A rover's suspension pivot has a 20 mm shaft, on which a flat lever and the inner ring of a 20 x 37 x 9 ball bearing are clamped 4 mm apart. The lever sits on two flats of the shaft, which end in shoulders at its face; from these it is 13 mm to the hub that is bolted to the shaft behind the bearing. This part fills that gap and passes on the shaft nut's clamping force; allow 5 kN. Measured from the lever's face, a fixed bulkhead starts at 1 mm with a 33 mm hole, and the bearing starts at 4 mm. The bearing's inner ring is 25.4 mm across, and its outer ring, which stands still, begins just outside that. The shaft swings up to 28° each way in dusty, damp air. Four are needed a year.

The washer turns with the shaft, so it may touch the lever and the bearing's inner ring but nothing that stands still. That gives it two diameters. Against the lever it is 28 mm across for 2 mm, which spreads the clamp and leaves 2.5 mm all round in the bulkhead's hole. Toward the bearing it steps down to 23.5 mm, inside the 25.4 mm inner ring.

The bore is 20.1 mm, so it slides on by hand. The small end is the weakest place: 5 kN on about 97 mm² of face, after the chamfer, is 51 MPa. Stainless 303 carries that, turns cleanly and needs no coating that could settle under the clamp. Both faces and the bore come from a lathe, which keeps them square.

The washer is 4.3 mm long overall, 0.3 mm more than the gap. At 4 mm it could miss the clamp altogether: with the 9 mm bearing it would fill the 13 mm exactly, but the bearing's inner ring may be up to 0.12 mm narrow; the lever would then stop on the shaft's shoulders, and the washer would stay loose. The extra 0.3 mm, all in the small end, covers the bearing and leaves 0.18 mm for the turned lengths. With a bearing of full width the lever stands 0.3 mm short of the shoulders, still on its flats.

The model, in build123d:

```python
"""Pivot washer."""

from build123d import *

PIVOT_WASHER = [(20.1, 0, .3), (28, 0, .3), (28, 2), (23.5, 2), (23.5, 4.3), (20.1, 4.3, .3)]  # 0.3 over its gap, so that it is clamped before the lever meets the shaft's shoulders


def corners(profile):
    """A turned profile as (radius, z) points, with its chamfers cut."""
    points, out = [Vector(p[0] / 2, p[1]) for p in profile], []
    for k, (p, here) in enumerate(zip(profile, points)):
        ends = [here + (points[i] - here).normalized() * p[2] for i in (k - 1, (k + 1) % len(points))] if len(p) > 2 else [here]
        out += [(round(v.X, 4), round(v.Y, 4)) for v in ends]
    return out


def outline(points, radius=0, plane=Plane.XY, grow=0):
    """A polygon with rounded corners."""
    if sum(a[0] * b[1] - a[1] * b[0] for a, b in zip(points, [*points[1:], points[0]])) < 0:
        points = points[::-1]
    with BuildSketch(plane) as sketch:
        Polygon(*points, align=None)
        if grow:
            offset(amount=grow, kind=Kind.INTERSECTION)
        if radius:
            fillet(sketch.vertices(), radius + grow)
    return sketch.sketch


def turn(profile, mode=Mode.ADD):
    revolve(outline(corners(profile), plane=Plane.XZ), Axis.Z, mode=mode)


profile = PIVOT_WASHER

with BuildPart() as piece:
    turn(profile)

result = piece.part
```
